Between a robot's elbow and forearm runs a shaft that turns the forearm ±160° and takes the cable harness inside. Measured forward from the face of the reducer's output hub (Ø30, six M3 threads and a 3 mm dowel on Ø23), a 40 x 52 x 7 ball bearing sits at 86.3 to 93.3 mm, and the forearm begins at 97.3 with a Ø40 recess 1.5 deep, six M3 screws and a 3 mm dowel on Ø34.5. The harness, up to 14 mm thick, arrives from the side between 30 and 75 mm, is gripped by a rubber bush of Ø29 x 10 and leaves forward along the axis; peak torque is 10 N m, and 800 shafts are needed a year.

A tube with one closed end does this. I turn it from C45: Ø35 outside with a Ø29 bore, which takes the rubber bush and also lets the hub's screw heads pass, since 23 + 5.5 = 28.5 mm. The closed end is 6.5 mm thick and has a shallow Ø30 recess that centres it on the hub.

The front 15 mm grows to Ø39.98. That is the ground journal on which the bearing slides, it fits the forearm's recess, and its thicker wall takes the M3 threads.

For the harness a window 38 mm long is milled down to 2 mm above the axis, leaving slightly more than half the tube. Taken as an open strip 54 mm wide and 3 thick, it sees 10,000 x 3/(54 x 3³/3) = 62 MPa at peak torque, low for this steel. It is also the shaft's softest place in twist, which is the price of a side entry. The window is deburred for the leads' sake, and a rubber edge trim is glued on each of its long edges, because the harness moves there as the forearm rolls.

CAD program (CadQuery, mm):

```python
"""Roll shaft. z runs forward; z = 0 is its rear rim, 1.5 mm behind the hub's face."""

import math
import cadquery as cq

FOREARM = 160
TIGHT = 0.02
EDGE = 0.4  # lead-in of bores, pilots and shaft ends
SLIP = 0.02  # the journal's play
PITCH = {2: 0.4, 2.5: 0.45, 3: 0.5, 4: 0.7, 5: 0.8, 6: 1}
CLEAR = {2: 2.4, 2.5: 2.9, 3: 3.4, 4: 4.5, 5: 5.5, 6: 6.6, 8: 9}
ROLL_D, ROLL_BORE, ROLL_PCD, ROLL_FLOOR, ROLL_WINDOW = 35, 29, 34.5, 6.5, (35, 73, 2)
FORE_REAR = -111
SUPPORT = (40, 52, 7)
HUB_D, HUB_PCD, HUB_THREAD, HUB_DOWEL = 30, 23, 3, 3
RECESS = 1.5
J4_FACE = -48.3
ROLL_L = FOREARM + FORE_REAR + RECESS - J4_FACE + RECESS
POINT = math.tan(math.radians(20))  # 140 degree drills


def spun(points, origin=(0, 0, 0)):
    """A solid of revolution about z from (radius, z)."""
    return cq.Workplane("XZ", origin=origin).polyline(points).close().revolve(360, (0, 0), (0, 1))


def roll_shaft():
    """From the J4 reducer to the forearm; the harness enters by its window"""
    r, bore, pilot = ROLL_D / 2, ROLL_BORE / 2, HUB_D / 2
    journal, shoulder = (SUPPORT[0] - SLIP) / 2, ROLL_L - 15
    shaft = spun([
        (r - EDGE, 0),
        (r, EDGE),
        (r, shoulder),
        (journal - EDGE, shoulder),
        (journal, shoulder + EDGE),
        (journal, ROLL_L - EDGE),
        (journal - EDGE, ROLL_L),
        (bore + EDGE, ROLL_L),
        (bore, ROLL_L - EDGE),
        (bore, RECESS + ROLL_FLOOR),
        (0, RECESS + ROLL_FLOOR),
        (0, RECESS),
        (pilot, RECESS),
        (pilot, EDGE),
        (pilot + EDGE, 0),
    ])

    # hub screws
    shaft = shaft.cut(
        cq.Workplane("XY", origin=(0, 0, RECESS))
        .polarArray(HUB_PCD / 2, 0, 360, 6)
        .circle(CLEAR[HUB_THREAD] / 2)
        .extrude(ROLL_FLOOR + 0.3)
    )

    # hub dowel
    d, depth = HUB_DOWEL, ROLL_FLOOR + 0.3
    shaft = shaft.cut(spun(
        [(0, 0), (d / 2 + 0.3, 0), (d / 2, 0.3), (d / 2, depth), (0, depth)],
        (0, -HUB_PCD / 2, RECESS),
    ))

    # forearm screws
    d, depth = 3, 7
    core = d - PITCH[d]
    low = depth + 2.5 * PITCH[d]
    tap = spun([
        (0, 0),
        (d / 2, 0),
        (d / 2, -depth),
        (core / 2, -depth),
        (core / 2, -low),
        (0, -low - POINT * core / 2),
    ]).val()
    shaft = shaft.cut(
        cq.Workplane("XY", origin=(0, 0, ROLL_L))
        .polarArray(ROLL_PCD / 2, 0, 360, 6)
        .eachpoint(lambda loc: tap.moved(loc), True)
    )

    # forearm dowel
    d, depth = 3 - TIGHT, 5
    core, low = 2.8, depth + 0.8
    shaft = shaft.cut(spun(
        [
            (0, 0),
            (d / 2 + 0.3, 0),
            (d / 2, -0.3),
            (d / 2, -depth),
            (core / 2, -depth),
            (core / 2, -low),
            (0, -low - POINT * core / 2),
        ],
        (0, -ROLL_PCD / 2, ROLL_L),
    ))

    # harness window
    w0, w1, floor = ROLL_WINDOW
    return shaft.cut(
        cq.Workplane("XY")
        .box(ROLL_D, ROLL_D + 20, w1 - w0, centered=(False, True, False))
        .translate((floor, 0, w0))
    )


result = roll_shaft()
```
